Design the clip that joins a cable channel's cover to its fingers. Two clips on each long edge act as hinge or catch. Datum: the hinge axis, with the clip's centre plane across it.

- Cover: 2 mm aluminium plus 0.07 mm powder a face, front face 11.5 mm in front of the axis, edge 6.5 mm above it.
- In the cover: an edge notch 22.7 mm wide and 2.3 mm deep, and a window 10 mm wide, 9 to 13 mm below the axis, which must not show.
- Fingers: two 4.4 mm round bars on the axis, their ends 4.5 mm apart at the centre plane. A cam on their backs, 0.7 mm proud, holds the cover open at 125 degrees. The fingers stand about 36 mm apart.
- Each clip lets go at 5 to 20 N, straight forwards, by hand.
- A knock on the open cover loads a clip with up to 50 N.
- The cover may be offered up 6 mm aside.
- Up to 40 °C; any plastic should be V-0.
- 120,000 a year.

The clip must stay springy and slide on the bars, so it is moulded in acetal, which misses V-0. Two slides form the cover slot and the jaws.

A 22 x 20 mm pad hides the window, a bridge crosses the edge, and a leaf stands behind the cover. The pad's barb, 0.8 mm high, snaps into the window. Load on the hinge presses the barb deeper.

The lower jaw is fixed and seats the bars. The upper one is a spring, 1.6 mm thick at the root, tapering to 1 mm, and about 9 mm long. Its lip rests 0.25 mm bent, against rattle, and the cam bends it to about 1 mm: at worst 1.5 × 1.6 × 1 / 8.9² = 3% strain. I estimate 1%, as the root gives. Strain, release force and the 50 N knock are to be tested.

Wings 34.5 mm wide, pointed at 45 degrees, steer the clip in between the fingers.

CAD program (FreeCAD, mm):

```python
"""Hinge clip."""

import FreeCAD as App
import Part
from FreeCAD import Vector
from math import radians, sqrt, tan

COAT = 0.07  # powder, on each face
PLAY = COAT + 0.1  # a side, between mouldings and bare sheet
DRAFT, SLIDE_DRAFT = 1, 0.6
LAP = 1  # how far one feature runs into the next
PIVOT_Y = -143.5
PIVOT_Z = 13
EAR_D = 4.4
COVER_H = 39
COVER_Y = -155
COVER_T = 2
CATCH_H = 4
CATCH_Z = 2
CLIP_W, PAD_H, PAD_T, PAD_R, PAD_EDGE_R = 22, 20, 3, 2.5, 0.8
BRIDGE_T, CLIP_WALL, CLIP_FILLET = 2, 1.4, 0.6
ARM_END, ARM_FALL = 4, 0.3  # the clip's top is the sprung jaw
ARM_T, ARM_TIP_T = 1.6, 1
LIP_R, LIP_BITE, PRELOAD, LEAD_IN = 0.8, 0.35, 0.25, 55  # its lip, drawn unbent, PRELOAD into the ear
JAW_TOP, JAW_BOTTOM, JAW_PLAY, SEAT_R = 1, -5.2, 0.05, 1.5  # the fixed jaw
NOSE_Y, NOSE_Z, NOSE_T = 7, -3.9, 1  # its lead-in
WING_W, WING_Y = 34.5, -2  # its wings fill the bay and steer the cover in between the fingers
LEAF_T = 1.8  # the leaf behind the cover
BARB_W, BARB_H, BARB_L, BARB_LAND = 7, 0.8, 3, 0.5  # a barb on the pad's back, which a load on the hinge presses into its window
CLIP_TOP = COVER_H / 2 - PIVOT_Z
PAD_BACK = COVER_Y - PIVOT_Y - PLAY
LEAF_Y = PAD_BACK + COVER_T + 2 * PLAY
ARM_ROOT = LEAF_Y + LEAF_T
LIP_Z = EAR_D / 2 + LIP_R - LIP_BITE - PRELOAD
LIP_Y = sqrt((EAR_D / 2 + LIP_R) ** 2 - (LIP_Z + PRELOAD) ** 2)

seat, foot, bridge, arm_top = EAR_D / 2 + JAW_PLAY, CLIP_TOP - PAD_H, CLIP_TOP - BRIDGE_T, CLIP_TOP - ARM_FALL
lip = (LIP_Y - LIP_R, LIP_Z - LIP_R / tan(radians(45 - LEAD_IN / 2)))
ramp = (ARM_END, lip[1] + (ARM_END - lip[0]) * tan(radians(LEAD_IN)))
arm = [(ARM_ROOT, CLIP_TOP - ARM_T), (lip[0], arm_top - ARM_TIP_T), lip, ramp, (ARM_END, arm_top), (LEAF_Y, CLIP_TOP)]
jaw = [(NOSE_Y, NOSE_Z), (LAP, -seat), (-seat, -seat), (-seat, JAW_TOP), (ARM_ROOT, JAW_TOP)]
wing = [(WING_W / 2, WING_Y), (WING_W / 2, NOSE_Y - (WING_W - CLIP_W) / 2), (CLIP_W / 2, NOSE_Y)]
catch, barb = CATCH_Z + CATCH_H / 2 - PIVOT_Z - PLAY, PAD_BACK + BARB_H


def polygon(points):
    return Part.makePolygon([*points, points[0]])


def prism(corners, width):
    """A profile in y and z, extruded to both sides of the middle."""
    outline = polygon([Vector(-width / 2, y, z) for y, z in corners])
    return Part.Face(outline).extrude(Vector(width, 0, 0))


# the fixed jaw's wings, pointed at 45 degrees
plan = polygon([Vector(x, y, 0) for x, y in [*wing, *[(-x, y) for x, y in wing[::-1]]]])
wings = prism(
    [(WING_Y - LAP, foot), (NOSE_Y, foot), *jaw[:2], (WING_Y - LAP, -seat)], WING_W
).common(Part.Face(plan).extrude(Vector(0, 0, foot)))

# the bridge over the cover's edge, the leaf behind the cover, the fixed jaw and the sprung jaw with its lip
side = prism([(PAD_BACK, CLIP_TOP), (PAD_BACK, foot), (NOSE_Y, foot), *jaw, *arm], CLIP_W)
for corners, radius in (([lip], LIP_R), ([jaw[2]], SEAT_R), ([*jaw[3:], *arm[:2]], CLIP_FILLET)):
    edges = [
        min(side.Edges, key=lambda edge: edge.CenterOfMass.distanceToPoint(Vector(0, *corner)))
        for corner in corners
    ]
    side = side.makeFillet(radius, edges)

# the pad in front of the cover, drawn too tall with four round corners, then cut to its drafted top
pad_x, pad_draft = CLIP_W / 2 - PAD_R, PAD_T * tan(radians(DRAFT))
centres = polygon([
    Vector(-pad_x, PAD_BACK, foot + PAD_R),
    Vector(pad_x, PAD_BACK, foot + PAD_R),
    Vector(pad_x, PAD_BACK, CLIP_TOP + LAP),
    Vector(-pad_x, PAD_BACK, CLIP_TOP + LAP),
])
back = centres.makeOffset2D(PAD_R)
front = centres.makeOffset2D(PAD_R - pad_draft).translated(Vector(0, -PAD_T, 0))
excess = [
    (PAD_BACK, CLIP_TOP),
    (PAD_BACK, CLIP_TOP + PAD_R + 2 * LAP),
    (PAD_BACK - PAD_T, CLIP_TOP + PAD_R + 2 * LAP),
    (PAD_BACK - PAD_T, CLIP_TOP - pad_draft),
]
pad = Part.makeLoft([back, front], True).cut(prism(excess, CLIP_W + 2 * LAP))
pad_front = min(pad.Faces, key=lambda face: face.CenterOfMass.y)
pad = pad.makeFillet(PAD_EDGE_R, pad_front.Edges)
clip = wings.fuse(side).fuse(pad).removeSplitter()

# the fixed jaw's hollow, the room under it, and the slot for the cover, flared at its mouth
hollow = [
    (LEAF_Y + CLIP_WALL, JAW_BOTTOM + CLIP_WALL),
    (-seat - CLIP_WALL, JAW_BOTTOM + CLIP_WALL),
    (-seat - CLIP_WALL, JAW_TOP - CLIP_WALL),
    (LEAF_Y + CLIP_WALL, JAW_TOP - CLIP_WALL),
]
room = [(ARM_ROOT, JAW_BOTTOM), (ARM_ROOT, foot - LAP), (NOSE_Y + LAP, foot - LAP), (NOSE_Y + LAP, NOSE_Z - NOSE_T)]
slot = [(PAD_BACK, bridge), (PAD_BACK, foot - LAP), (LEAF_Y + LAP, foot - LAP), (LEAF_Y, foot + LAP), (LEAF_Y, bridge)]
for corners, radius in ((hollow, CLIP_FILLET), (room, CLIP_FILLET), (slot, 0)):
    middle = polygon([Vector(0, y, z) for y, z in corners])
    if radius:
        # in with sharp corners and out again with round ones
        middle = middle.makeOffset2D(-radius, 2).makeOffset2D(radius)
    # each core widens from the middle to both sides
    end = middle.makeOffset2D(CLIP_W * tan(radians(SLIDE_DRAFT)), 2).translated(Vector(CLIP_W, 0, 0))
    core = Part.makeLoft([middle, end], True)
    clip = clip.cut(core).cut(core.mirror(Vector(0, 0, 0), Vector(1, 0, 0)))

# the barb for the cover's window
clip = clip.fuse(
    prism(
        [(PAD_BACK - LAP, catch), (barb, catch), (barb, catch - BARB_LAND), (PAD_BACK - PLAY, catch - BARB_L)],
        BARB_W,
    )
)

result = clip.removeSplitter()
Part.show(result)
```
